This is the floor of a 1.35 kg combat robot, which gets thrown about an indoor arena. Two are needed a year. Coordinates are x from the centre plane, y rearward from the hull's front lower edge, z from the arena floor.

- Top face at z 4.5; underside no lower than z 2.
- Closes a hull 106 mm wide, ending at y 128.
- M3 screws from below: hull (±38, 5), (±38, 94.5), (±43, 123.5); weapon frame (±17.5, 33), (±17.5, 42); drive cradles (±68, 72); side walls (±93, 60.25) and (±93, 73.75).
- Weapon bay open for x ±13.5 up to y 46.5, and ±22 up to y 28.
- 52 mm tyres at y 32 and 112, x 58 to 82, must drop out downward, together with the 47.5 mm gears on their outer sides, x 82.5 to 88.5.
- Pinions at x 82.5 to 88.5, y 72, reach down to z 4.75.
- Motors above (18, 68.4) and (±42, 72) need air.
- A 12 mm strap holds an 18 mm thick battery at y 110.

The floor ties weapon frame, hull, drives and side walls together, but every interface lies in one plane. A flat laser-cut sheet does it without tooling. I take 1.5 mm aluminium 7075-T6, strong for its mass; the underside then stands at z 3 and 1.65 mm button heads still clear the floor by 1.35 mm.

Wings reach out to x ±96 for the side walls. Between the tyres they are 27 mm wide in a 28 mm gap, so a wheel drops past with 0.5 mm to spare.

The pinions would run only 0.25 mm above the sheet, so each gets an 8 × 16 mm opening. Four 22 × 4 mm slots cool the weapon motor and two cool each drive motor. Two more slots, at y 100.5 and 119.5, pass the strap. All sixteen screw holes are 3.4 mm, and outline corners have a 1 mm radius.

CAD program (CadQuery, mm):

```python
"""Base plate. x and y are the robot's; z starts at the plate's underside, 3 mm above the arena floor."""

from math import cos, pi, radians, sqrt, tan
import cadquery as cq

HALF_WIDTH = 100
LEAN, FRONT_Z = 4, 1  # the front leans back from its lower edge
BASE_Z, BASE_T = 3, 1.5
FLOOR_Z = BASE_Z + BASE_T
BASE_REAR, WING_Y = 128, (58.5, 85.5)  # the wings lie between the tyres, so that the wheels drop out
CHASSIS_X = 53
CHASSIS_SCREWS = [(38, 5), (38, 94.5), (43, 123.5)]  # x, y on each side
AIR_SLOT, AIR_SLOT_X, AIR_SLOT_PITCH, AIR_SLOTS = (22, 4), 18, 7, 4  # under the weapon motor
CAN_SLOT_X = 42  # two more under each drive motor's can
SIDE_T = 10
SIDE_SCREW_Y = 67
SIDE_PITCH = 13.5
STRIP_T = 6
PLATE_X = 22
BAY_X, UPRIGHT_T = 13.5, 8
UPRIGHT_BACK = 46.5
HEEL_Y = 28
HEEL_SCREW_Y = (33, 42)
ROTOR_Y, ROTOR_Z = 3, 49
BELT_PITCH = 3
BELT_TEETH = 78
HUB_PITCHES, PULLEY_TEETH = 35, 28  # the hub has no teeth: at 40 N a span the belt slips on it from about 0.6 N m
MOTOR_Z = 25
BELT_SPAN = BELT_PITCH * (BELT_TEETH - (HUB_PITCHES + PULLEY_TEETH) / 2)
BELT_STEP = BELT_PITCH * (HUB_PITCHES - PULLEY_TEETH) / pi
BELT_CENTRES = (BELT_SPAN + sqrt(BELT_SPAN**2 - 2 * BELT_STEP**2)) / 4
MOTOR_Y = ROTOR_Y + sqrt(BELT_CENTRES**2 - (ROTOR_Z - MOTOR_Z) ** 2)
TYRE_W = 24
TYRE_X = 58
FRONT_AXLE_Y = 32
MODULE = 2.5
GEAR_TEETH = 17
GEAR_W = 6
GEAR_GAP = 0.5
PINION_TEETH = 15
GEAR_X = TYRE_X + TYRE_W + GEAR_GAP
MESH = MODULE * (GEAR_TEETH + PINION_TEETH) / 2
DRIVE_Y = FRONT_AXLE_Y + MESH
RAIL_T = 4
CRADLE_SCREW_X = 68
PINION_RELIEF = 16
BATTERY = (74, 18, 30)
BATTERY_Y = 110
STRAP_W = 12
STRAP_T = 1
CLEAR = {2: 2.4, 3: 3.4, 4: 4.5}
SIDES = (1, -1)


def front(z, back=0):
    """The y and z of the front face at height z, or of a face that far behind it."""
    return (z - FRONT_Z) * tan(radians(LEAN)) + back / cos(radians(LEAN)), z


RIB_X = BAY_X + UPRIGHT_T / 2
STRIP_X = HALF_WIDTH - SIDE_T + STRIP_T / 2
BASE_SCREWS = [(s * x, y) for s in SIDES for x, y in (*CHASSIS_SCREWS, (CRADLE_SCREW_X, DRIVE_Y), *((RIB_X, y) for y in HEEL_SCREW_Y), *((STRIP_X, SIDE_SCREW_Y + k * SIDE_PITCH / 2) for k in SIDES))]

edge, wing, toe = CHASSIS_X + RAIL_T, STRIP_X + STRIP_T / 2, front(FLOOR_Z)[0]
outline = [
    (BAY_X, UPRIGHT_BACK), (BAY_X, HEEL_Y), (PLATE_X, HEEL_Y), (PLATE_X, toe), (CHASSIS_X, toe), (CHASSIS_X, WING_Y[0] - RAIL_T), (edge, WING_Y[0]),
    (GEAR_X, WING_Y[0]), (GEAR_X + 2, WING_Y[0] - 2), (wing, WING_Y[0] - 2), (wing, WING_Y[1]), (edge, WING_Y[1]), (CHASSIS_X, WING_Y[1] + RAIL_T),
    (CHASSIS_X, BASE_REAR),
]
air_slots = [(AIR_SLOT_X + (i - (AIR_SLOTS - 1) / 2) * AIR_SLOT_PITCH, MOTOR_Y) for i in range(AIR_SLOTS)]
can_slots = [(s * CAN_SLOT_X + k * AIR_SLOT_PITCH / 2, DRIVE_Y) for s in SIDES for k in SIDES]

pinion_reliefs = (
    cq.Workplane("XY")
    .pushPoints([(s * (GEAR_X + GEAR_W / 2), DRIVE_Y) for s in SIDES])
    .box(GEAR_W + 2, PINION_RELIEF, BASE_T, centered=(True, True, False))
    .edges("|Z")
    .fillet(1.5)
)

base = (
    cq.Workplane("XY")
    .polyline(outline + [(-x, y) for x, y in reversed(outline)])
    .close()
    .extrude(BASE_T)
    .edges("|Z")
    .fillet(1)
    .cut(pinion_reliefs)
    .faces(">Z")
    .workplane(origin=(0, 0, 0))
    .pushPoints(BASE_SCREWS)
    .circle(CLEAR[3] / 2)
    .cutThruAll()
    .pushPoints(air_slots + can_slots)
    .slot2D(*AIR_SLOT, angle=90)
    .cutThruAll()
    .pushPoints([(0, BATTERY_Y + s * (BATTERY[1] + STRAP_T) / 2) for s in SIDES])
    .slot2D(STRAP_W + 2 * STRAP_T, 2 * STRAP_T)
    .cutThruAll()
)

result = base
```
